- This gear takes a servo motor's torque onto a tube that runs down a robot's forearm.
- Datum: the face of the circlip behind the gear; z runs forward along the tube.
- Tube: 30 mm outside, with a key 5 mm wide and 16 long, centred at z = 13, that stands 2 mm proud.
- Driving pinion: module 2, 40 teeth, 20° pressure angle, teeth from z = 0 to 22, its axis 102 mm away.
- In front, at z = 26, lies a 30 × 42 × 7 ball bearing. Its inner ring, about 33.8 mm over its rim, turns with this gear and must be held by it.
- The bearing's outer ring sits in a 50 mm tube that also ends at z = 26 and turns at another speed.
- Torque 23 N m at peak, up to 2,600 rpm, in grease.
- Yearly need: 1,500.

A centre distance of 102 mm with module 2 means 102 teeth in all, so this gear has 62. The peak tooth force is 23 / 0.062 = 370 N.

The teeth are 20 mm wide, 2 mm less than the pinion's, so the pinion may sit that much further back without loss of contact. The gear must also fill the 26 mm between circlip and bearing. A 44 mm hub runs on to z = 24, and a nose of 33.6 mm covers the last 2 mm. The nose presses only on the inner ring, and the larger hub stays 2 mm clear of the tube that turns at another speed.

The keyway is 5 mm wide and 2.3 deep, right through the bore, so it can be broached. The blank is turned from 16MnCr5 bar and hobbed. Case-hardening gives the teeth a wearing surface, and the bore is ground afterwards to correct distortion. The flanks distort too, and at 2,600 rpm they run at 17 m/s, so the hob leaves stock on them and they are then ground true to the bore, to ISO 1328 grade 6.

The part in build123d (millimetres):

```python
"""Bend gear. Here z counts from the robot's elbow: the circlip's face, the brief's datum, lies at z = 281."""

import math
from typing import NamedTuple
from build123d import *

LEAD_IN = 0.6
SEAL_CONE = 2.3, 5  # leads a shaft into a lip seal, DIN 3760: height and length
LEAST_BORE = 14  # smaller holes are only drilled
HERE = Location()


def up(height):
    return Pos(0, 0, height)


def polar(radius, angle):
    return radius * math.cos(math.radians(angle)), radius * math.sin(math.radians(angle))


def outline(corners):
    """A closed outline through corners (u, v) or (u, v, radius)."""
    ends = []
    for k, corner in enumerate(corners):
        before, here, after = (Vector(*corners[(k + i) % len(corners)][:2]) for i in (-1, 0, 1))
        if len(corner) < 3 or not corner[2]:
            ends.append([here])
            continue
        a, b = (before - here).normalized(), (after - here).normalized()
        half = math.acos(a.dot(b)) / 2
        reach = corner[2] / math.tan(half)
        ends.append([here + a * reach, here + (a + b).normalized() * (corner[2] / math.sin(half) - corner[2]), here + b * reach])
    return joined(ends)


def joined(ends):
    edges = []
    for here, after in zip(ends, ends[1:] + ends[:1]):
        if len(here) == 3:
            edges.append(Edge.make_three_point_arc(*here))
        if (after[0] - here[-1]).length > 1e-6:
            edges.append(Edge.make_line(here[-1], after[0]))
    return Wire(edges)


def oblong(u0, u1, v0, v1, radius=0):
    return outline([(u0, v0, radius), (u1, v0, radius), (u1, v1, radius), (u0, v1, radius)])


def slab(wire, z0, z1, at=HERE):
    return at * Solid.extrude(up(z0) * Face(wire), (0, 0, z1 - z0))


class Flat(NamedTuple):
    """An oblong face about each place, cleared to a height above it."""
    name: str
    places: list
    length: float
    width: float
    height: float
    corner: float = 0

    def shape(self):
        return slab(oblong(-self.length / 2, self.length / 2, -self.width / 2, self.width / 2, self.corner), 0, self.height)


def cut(features):
    """Takes machined features out of the part that is being built."""
    flats = [feature for feature in features if isinstance(feature, Flat)]
    for batch in (*([flat] for flat in flats), [feature for feature in features if feature not in flats]):
        add([place * feature.shape() for feature in batch for place in feature.places], mode=Mode.SUBTRACT)


class Turned(NamedTuple):
    """A turned piece along z from its start: steps (diameter, end) of the outside and of the bore. Grooves are (diameter, start, end)."""
    start: float
    outside: list
    inside: list = []
    grooves: list = []
    bore_grooves: list = []
    head: list = []  # corners (radius, z) ahead of the first step
    cones: list = []  # the edges (diameter, z) that go through a lip seal

    def contour(self, way):
        """Corners (radius, z) along the outside (way 1) or the bore (way -1), with each edge that stands out broken."""
        steps = self.outside if way > 0 else self.inside or [(0, self.outside[-1][1])]
        points = list(self.head) if way > 0 else []
        begin = points[-1][1] if points else self.start
        for k, (d, end) in enumerate(steps):
            for z, turn, other in ((begin, 1, k - 1), (end, -1, k + 1)):
                rise = way * (d - steps[other][0]) / 2 if 0 <= other < len(steps) else -1 if other < 0 and points else 9
                edge = min(LEAD_IN, rise / 3) if (way > 0 or d >= LEAST_BORE) and rise > 0 and (not 0 <= other < len(steps) or steps[other][0]) else 0
                high, long = SEAL_CONE if (d, z) in self.cones else (edge, edge)
                points += [(d / 2 - way * high, z), (d / 2, z + turn * long)][::turn] if edge else [(d / 2, z)]
            begin = end
        return points

    def under(self, teeth):
        """What is left of a spur gear's blank below its teeth."""
        return self._replace(outside=[(teeth.root_d - 0.5 if d == teeth.tip_d else d, end) for d, end in self.outside])

    def section(self):
        with BuildSketch(Plane.XZ) as half:
            add(Face(outline(self.contour(1) + self.contour(-1)[::-1])))
            for d, z0, z1 in self.grooves:
                add(Face(oblong(d / 2, d / 2 + 4, z0, z1)), mode=Mode.SUBTRACT)
            for d, z0, z1 in self.bore_grooves:
                add(Face(oblong(d / 2 - 4.5, d / 2, z0, z1)), mode=Mode.SUBTRACT)
        return half.sketch


PRESSURE_ANGLE = math.radians(20)
BACKLASH = 0.04  # in modules; half of it comes off a gear's teeth
PINION_BACKLASH = 0.16


class Teeth(NamedTuple):
    module: float
    count: float
    backlash: float = BACKLASH

    @property
    def pitch_r(self):
        return self.module * self.count / 2

    @property
    def tip_d(self):
        return self.module * (self.count + 2)

    @property
    def root_d(self):
        return self.module * (self.count - 2.5)

    def flank(self, over=0):
        """Points (radius, degrees from the tooth's middle) from the root to the tip, or so far over it."""
        base, root, tip = self.pitch_r * math.cos(PRESSURE_ANGLE), self.root_d / 2, self.tip_d / 2 + over
        low = max(base, root)
        radii = [root] * (root < base) + [low + share * (tip - low) for share in (0, 0.1, 0.3, 0.65, 1)]
        thick = (math.pi - self.backlash) / (2 * self.count) + math.tan(PRESSURE_ANGLE) - PRESSURE_ANGLE
        return [(r, math.degrees(thick - math.tan(a) + a)) for r in radii for a in [math.acos(min(1, base / r))]]

    def arcs(self, angle, side, over=0):
        """One flank of the tooth at that angle, as it is passed anticlockwise."""
        points = [Vector(*polar(r, angle + side * a)) for r, a in self.flank(over)]
        curve = [points[-5:-2], points[-3:]] if self.count < 40 else [[points[-5], points[-3], points[-1]]]
        pieces = [points[:1]] * (len(points) - 5) + curve
        return pieces if side < 0 else [piece[::-1] for piece in pieces[::-1]]

    def ring(self, z0, z1):
        """A spur gear's teeth on a thin rim; one of them lies on +x."""
        teeth = joined([piece for k in range(self.count) for side in (-1, 1) for piece in self.arcs(360 * k / self.count, side)])
        return Solid.extrude(up(z0) * Face(teeth, [Wire.make_circle(self.root_d / 2 - 1)]), (0, 0, z1 - z0))

    def gap(self):
        """The outline of the gap between two teeth, about +x."""
        first, second = self.arcs(-180 / self.count, 1, 0.2), self.arcs(180 / self.count, -1, 0.2)
        return joined([*first, *second, [second[-1][-1] + Vector(self.module, 0)], [first[0][0] + Vector(self.module, 0)]])


CENTRE_BEARING = 80, 100, 10  # 6816
CROSS_SHAFT_D = 20
BEND_TUBE_D = 30


class Key(NamedTuple):
    """A square parallel key, DIN 6885 A, and how deep its keyways are in the shaft and in the hub."""
    width: float
    hub: float
    length: float
    sunk: float


SHAFT_KEY, CROSS_KEY = Key(5, 2.3, 16, 3), Key(6, 2.8, 18, 3.5)  # the first is this gear's: smaller than is usual for 30 mm, to spare the tube's wall


def key_for(d):
    return CROSS_KEY if d == CROSS_SHAFT_D else SHAFT_KEY


def hub_keyway(bore, z0, z1, key=None):
    key = key or key_for(bore)
    return slab(oblong(0, bore / 2 + key[1], -key[0] / 2, key[0] / 2), z0, z1)


BEARINGS = {"6002": (15, 32, 9), "6004": (20, 42, 12), "6006": (30, 55, 13), "6010": (50, 80, 16), "6304": (20, 52, 15),
            "6802": (15, 24, 5), "6806": (30, 42, 7), "6816": CENTRE_BEARING, "6901": (12, 24, 6)}


class Gear(NamedTuple):
    """A gear along z: its blank, its teeth, where a spur gear's run from and to, and its keyway: bore, from, to, (width, depth)."""
    blank: Turned
    teeth: object
    face: tuple = ()
    keyway: tuple = ()
    work: list = []


def keyed(bore, start, end):
    return bore, start, end, key_for(bore)[:2]


GEAR_FACE = 20
BEND_GEAR_BACK = 281
ROLL_GEAR_BACK = 314
ROLL_PAIR, BEND_PAIR, FLANGE_PAIR = FIRST_PAIRS = (Teeth(2, 32, PINION_BACKLASH), Teeth(2, 70)), (Teeth(2, 40, PINION_BACKLASH), Teeth(2, 62)), (Teeth(2, 44, PINION_BACKLASH), Teeth(2, 58))


def shaft_gear(teeth, bore, back, *hub, sealed=False):
    return Gear(Turned(back, [(teeth.tip_d, back + GEAR_FACE), *hub], [(bore, hub[-1][1])], cones=hub if sealed else []), teeth, (back, back + GEAR_FACE), keyed(bore, back, hub[-1][1]))


ROLL_TUBE_BACK = ROLL_GEAR_BACK - BEARINGS["6806"][2]
BEND_GEAR = shaft_gear(BEND_PAIR[1], BEND_TUBE_D, BEND_GEAR_BACK, (44, ROLL_TUBE_BACK - 2), (33.6, ROLL_TUBE_BACK))
g = BEND_GEAR

with BuildPart() as part:
    if g.face:
        revolve(g.blank.under(g.teeth).section(), Axis.Z)
        add(g.teeth.ring(*g.face))
    else:
        revolve(g.blank.section(), Axis.Z)
        add(g.teeth.gaps(), mode=Mode.SUBTRACT)
    if g.keyway:
        add(hub_keyway(*g.keyway), mode=Mode.SUBTRACT)
    if g.work:
        cut(g.work)

result = part.part
```
